- This beam joins the two foam floats of a model airboat and carries its frame. Datum: the beam's middle, on the boat's centreline.
- Two 5 mm hardwood rods enter at right angles, 7.5 mm left and right of the datum. Pupils press them in by hand, and they must stay put.
- Pupils should be able to move the rods to other places in steps of 7.5 mm.
- A cable tie, 2.5 × 1 mm, must pass through 22.5 mm left of the datum.
- On each side the beam pushes into a slit in soft foam from 40 to 61 mm out, then into an 18 mm bore that ends at 79 mm.
- Load: up to 1.6 N upward at each float, 70 mm out, held down at the rods.
- Fresh water, classroom handling.
- 40,000 a year.

A row of equal holes answers the rods, the tie and the other layouts at once: 19 holes at 7.5 mm pitch in a bar 150 mm long. The bar ends 4 mm short of the bore's far wall.

I mould it in HDPE, which is tough and unharmed by water. Each hole has six pointed teeth with 4.75 mm between tips, so a 5 mm rod crushes them by 0.25 mm across the hole. That takes up scatter in both rod and mould. A lead-in at both mouths starts the rod. The holes widen from mid-depth to both faces, so core pins from each mould half meet there.

The section is 9 × 7 mm. At a rod's hole, 1.6 N × 62.5 mm = 100 N mm gives about 1.4 MPa, so the walls around the holes set the height, not strength. The ends are solid, with 2 mm corner radii that part the foam.

The model, in FreeCAD:

```python
"""Cross strip, drawn on its side about the datum: X runs across the boat, Y is up and the rods run along Z."""

import math
import FreeCAD as App
import Part
from FreeCAD import Vector


def slope(degrees):
    return math.tan(math.radians(degrees))


DRAFT = 0.5
DOWEL_D = 5
GRIP_D = DOWEL_D - 0.25
ROOT_D, TEETH, TOOTH_WIDTH, LEAD_IN = 5.5, 6, 0.9, 0.5
PITCH = 7.5
STRIP_PITCHES, STRIP_HEIGHT, STRIP_DEPTH = 20, 9, 7
STRIP_LENGTH = STRIP_PITCHES * PITCH
STRIP_NOSE = 2


def tooth_outline(root, grip, tooth, inset, z):
    """The triangle of one tooth on +X at height z, with its sides moved in by inset."""
    reach = root - grip
    tip = inset * math.hypot(reach, tooth) / tooth
    base = reach - inset
    width = (base - tip) * tooth / reach
    x = grip / 2
    return Part.makePolygon([
        Vector(x + tip, 0, z),
        Vector(x + base, -width, z),
        Vector(x + base, width, z),
        Vector(x + tip, 0, z),
    ])


def toothed_hole(depth, root=ROOT_D, grip=GRIP_D, tooth=TOOTH_WIDTH):
    """The room of a hole whose pointed teeth grip a dowel, with a lead-in at both mouths."""
    half = depth / 2
    inset = half * slope(DRAFT)
    room = Part.makeCone(root / 2, root / 2 + inset, half)
    wedge = Part.makeLoft([
        tooth_outline(root, grip, tooth, 0, 0),
        tooth_outline(root, grip, tooth, inset, half),
    ], True, True)
    for i in range(TEETH):
        room = room.cut(wedge.rotated(Vector(0, 0, 0), Vector(0, 0, 1), i * 360 / TEETH))
    lead_in = Part.makeCone(grip / 2 - LEAD_IN, grip / 2 + LEAD_IN, 2 * LEAD_IN,
                            Vector(0, 0, half - 2 * LEAD_IN))
    room = room.fuse(lead_in).removeSplitter()
    return room.fuse(room.mirror(Vector(0, 0, 0), Vector(0, 0, 1))).removeSplitter()


def strip_outline(inset, z):
    """The rounded rectangle of the strip at height z, with its sides moved in by inset."""
    x = STRIP_LENGTH / 2 - STRIP_NOSE
    y = STRIP_HEIGHT / 2 - STRIP_NOSE
    r = STRIP_NOSE - inset
    up = Vector(0, 0, 1)
    return Part.Wire([
        Part.makeLine(Vector(x + r, -y, z), Vector(x + r, y, z)),
        Part.makeCircle(r, Vector(x, y, z), up, 0, 90),
        Part.makeLine(Vector(x, y + r, z), Vector(-x, y + r, z)),
        Part.makeCircle(r, Vector(-x, y, z), up, 90, 180),
        Part.makeLine(Vector(-x - r, y, z), Vector(-x - r, -y, z)),
        Part.makeCircle(r, Vector(-x, -y, z), up, 180, 270),
        Part.makeLine(Vector(-x, -y - r, z), Vector(x, -y - r, z)),
        Part.makeCircle(r, Vector(x, -y, z), up, 270, 360),
    ])


hole = toothed_hole(STRIP_DEPTH)
half_depth = STRIP_DEPTH / 2
strip_inset = half_depth * slope(DRAFT)
part = Part.makeLoft([
    strip_outline(strip_inset, -half_depth),
    strip_outline(0, 0),
    strip_outline(strip_inset, half_depth),
], True, True)
for i in range(STRIP_PITCHES - 1):
    part = part.cut(hole.translated(Vector((i + 1) * PITCH - STRIP_LENGTH / 2, 0, 0)))

result = part
Part.show(result)
```
